Each motor pod on a drone has a hand opening in its round outer wall, for joining the motor wires. Design the lid that shuts it.

The pod is a cylinder 99 mm across and 64 mm high, in two halves that meet at mid-height with a 0.4 mm gap. Call mid-height zero and the outward direction 0°. The opening is 32 mm wide and reaches from -24 to +24 mm. M3 threads wait in the wall at ±26°, at heights of ±7 and ±21 mm.

Motors stand on both end faces, and their turning bells overhang the pod's wall, so stay within ±32 mm. The lid keeps out dust and fingers and carries no load beyond the rotors' wash. The pod warms in use. 120 a year.

The lid is a piece of cylinder, 1.5 mm thick, whose inner face has the pod's own radius of 49.5 mm. It lies flat on the wall and needs no rim.

It spans 64° of arc, which puts 6° of material, about 5 mm, outside each column of screws. Its height is 58 mm, 3 mm short of the pod's end faces, so it stays clear of the bells. The opening is covered with 5 mm to spare above and below.

Eight 3.4 mm holes match the threads, four in each half. The clearance takes up small differences in how the halves meet.

I print it in PA12 powder. Aluminium sheet could be rolled to this curve on plain bending rolls, but it must be cut first and its flat ends trimmed after, while the print comes out with its curve and holes done. 120 a year don't repay a mould. PA12 is tough at this thickness and stands the pod's warmth.

The model, in CadQuery:

```python
"""Pod cover."""

import math
import cadquery as cq

CLEAR = {2: 2.4, 2.5: 2.9, 3: 3.4, 4: 4.5, 5: 5.5, 6: 6.2, 8: 8.4}  # clearance holes


def polar(radius, angle):
    return radius * math.cos(math.radians(angle)), radius * math.sin(math.radians(angle))


def both_sides(*points):
    return [(x, side * y) for x, y in points for side in (-1, 1)]


POD_D = 99
COVER_ARC = 64
COVER_H = 58
COVER_T = 1.5
COVER_SCREWS = [(angle, z) for angle in (-26, 26) for z in (7, 21)]


def cross_hole(d, z, angle):
    """A hole from the z axis outward, through one wall."""
    plane = cq.Plane(origin=(0, 0, z), xDir=(0, 0, 1), normal=(*polar(1, angle), 0))
    return cq.Workplane(plane).circle(d / 2).extrude(POD_D)


cover = (
    cq.Workplane("XZ")
    .center((POD_D + COVER_T) / 2, 0)
    .rect(COVER_T, COVER_H)
    .revolve(COVER_ARC, (-(POD_D + COVER_T) / 2, 0, 0), (-(POD_D + COVER_T) / 2, 1, 0))
    .rotate((0, 0, 0), (0, 0, 1), -COVER_ARC / 2)
)
for angle, z in both_sides(*COVER_SCREWS):
    cover = cover.cut(cross_hole(CLEAR[3], z, angle))

result = cover
```
